The thumb release of a cable lock, which also holds the cable's pin. Millimetres from the body's bottom centre, x right, y up:

- The pin's 4 mm ball sits at (-4.6,46.5) under a 2 mm neck that leans 12° left and swivels 10°. Hold it against 300 N; free it after 3 of travel to the right; let it push back in by itself.
- A wrong code stops travel at 0.7; the ball must stay held.
- The top wall's underside is at y=50.7, with a slot 4.64 wide from x=-6 to 4.5. Above it a track 7.24 wide starts at x=-3.8, floor y=52.2. These ends set the travel.
- Supporting ribs reach y=47.36 beside the ball.
- Press down a bolt's 28° ramp, 5 wide, rising right from (-1.1,44.5) to y=46.7.
- A return spring, 2.0 inside, lies along x at y=48.4, from x=1.5.
- Thumb force 12 N at most; rain; 200,000 a year.

The fork, wedge and thumb cap must move as one and carry 300 N, so they are a single zinc die-casting, plated with copper and nickel against rain and wear.

The foot is 8.4 mm deep under a 4.64 mm slot, so it bears on about 1.9 mm of wall each side. A 2.2 mm slot straddles the pin's neck, and a groove of the ball's radius takes the pull: 300 N over about 4.2 mm² is 71 MPa on average, and more where the ball first touches.

The fork's tips reach about 1.4 mm past the ball's centre, which leaves about 0.7 mm when a wrong code stops the slide. A lead-in 22° from upright runs up the neck, so the ball can push the slide aside.

The heel has the ramp's 28°. The 7 mm cap has a nick and a ridge for the thumb, and its front end and the neck's back set the 3 mm travel. A 1.7 mm spigot holds the spring.

CAD program (CadQuery, mm):

```python
"""Latch slide. The bolt's spring holds it up against the ceiling, and all its play lies below.
A wrong code stops it with the fork's tips still about 0.7 past the ball's centre."""

from math import radians, sqrt, tan
import cadquery as cq

PLAY = 0.12  # a side, in running fits
RIB_DRAFT = 0.6
CEILING, BULKHEAD = 50.7, 44.5  # below the top wall, and on top of the cross rib
RAMP_FROM = -1.1
RAMP_ANGLE = 28
RAMP_SLOPE = tan(radians(RAMP_ANGLE))
CAP_FROM, CAP_TO, CAP_LOW, CAP_TOP, CAP_TAIL = -3.8, 7.7, 54, 54.3, 52.8
NICK_X, NICK_R, NICK_DEPTH, THUMB_TO = 1.9, 1, 0.25, 3.8
SLIDE_T, TRACK_Y, NECK_T, SLIDE_BACK = 7, 52.2, 4.4, 1.5
HEEL_FROM, HEEL_Y = -1.5, BULKHEAD + 0.4
FOOT_T, FORK_Y, FORK_TIP, HORN_TIP, LEAD_Y, LEAD_ANGLE = 8.4, 47.6, -6, -6.7, 48.8, 22
SLOT_W, SLOT_END, GROOVE_Y, GROOVE_END = 2.2, -3.4, 46.8, -4.3
SPRING_Y = 48.4
SPIGOT_D = 1.7
SPIGOT_L = 2.5
BALL_D = 4


def rod(d, start, end, y):
    """A cylinder along X at the given height, in the parting plane."""
    return cq.Workplane("YZ", origin=(start, y, 0)).circle(d / 2).extrude(end - start)


def ramp_x(y):
    """Where the ramp's face, and the heel on it, reach that height."""
    return RAMP_FROM + (y - BULKHEAD) / RAMP_SLOPE


sole, lean = TRACK_Y + 2 * PLAY, tan(radians(LEAD_ANGLE))

# foot: the fork's two horns and the heel
foot = (
    cq.Workplane("XY")
    .polyline([
        (FORK_TIP, FORK_Y), (HEEL_FROM, FORK_Y), (HEEL_FROM, HEEL_Y), (ramp_x(HEEL_Y), HEEL_Y),
        (SLIDE_BACK, BULKHEAD + (SLIDE_BACK - RAMP_FROM) * RAMP_SLOPE), (SLIDE_BACK, CEILING),
        (HORN_TIP, CEILING), (FORK_TIP, LEAD_Y),
    ])
    .close()
    .extrude(FOOT_T / 2, taper=RIB_DRAFT)
)

# cap, with a nick and a ridge for the thumb
nick_y = CAP_LOW + NICK_R - NICK_DEPTH
nick_from = NICK_X - sqrt(NICK_R**2 - (nick_y - CAP_LOW) ** 2)
nick_to = NICK_X + sqrt(NICK_R**2 - (nick_y - CAP_TOP) ** 2)
cap = (
    cq.Workplane("XY")
    .moveTo(nick_to, CAP_TOP)
    .lineTo(THUMB_TO, CAP_TOP)
    .tangentArcPoint((CAP_TO, CAP_TAIL), relative=False)
    .lineTo(CAP_TO, sole)
    .lineTo(CAP_FROM, sole)
    .lineTo(CAP_FROM, CAP_LOW)
    .lineTo(nick_from, CAP_LOW)
    .threePointArc((NICK_X, nick_y - NICK_R), (nick_to, CAP_TOP))
    .close()
    .extrude(SLIDE_T / 2, taper=RIB_DRAFT)
)

neck = (
    cq.Workplane("XY")
    .polyline([
        (FORK_TIP, LEAD_Y), (SLIDE_BACK, LEAD_Y), (SLIDE_BACK, CAP_TAIL),
        (CAP_FROM + 1, CAP_LOW), (FORK_TIP, CAP_LOW),
    ])
    .close()
    .extrude(NECK_T / 2, taper=RIB_DRAFT)
)

# the steep lead-in runs up the neck; on it the ball pushes the slide aside
lead_in = (
    cq.Workplane("XY")
    .polyline([
        (FORK_TIP, LEAD_Y), (FORK_TIP + (CAP_LOW - LEAD_Y) * lean, CAP_LOW),
        (HORN_TIP, CAP_LOW), (HORN_TIP, LEAD_Y),
    ])
    .close()
    .extrude(NECK_T / 2, both=True)
)

# slot for the pin's neck
slot = (
    cq.Workplane("XZ", origin=(FORK_TIP, CAP_TOP, 0))
    .slot2D(2 * (SLOT_END - FORK_TIP), SLOT_W)
    .extrude(CAP_TOP - HEEL_Y)
)

latch = (
    foot.union(cap)
    .union(neck)
    .mirror("XY", union=True)
    .cut(lead_in)
    .cut(slot)
    .cut(rod(BALL_D, HORN_TIP, GROOVE_END, GROOVE_Y))  # groove in which the ball bears
    .cut(cq.Workplane("YZ", origin=(GROOVE_END, GROOVE_Y, 0)).sphere(BALL_D / 2))
    .union(rod(SPIGOT_D, SLIDE_BACK - 0.1, SLIDE_BACK + SPIGOT_L, SPRING_Y))
)

result = latch
```
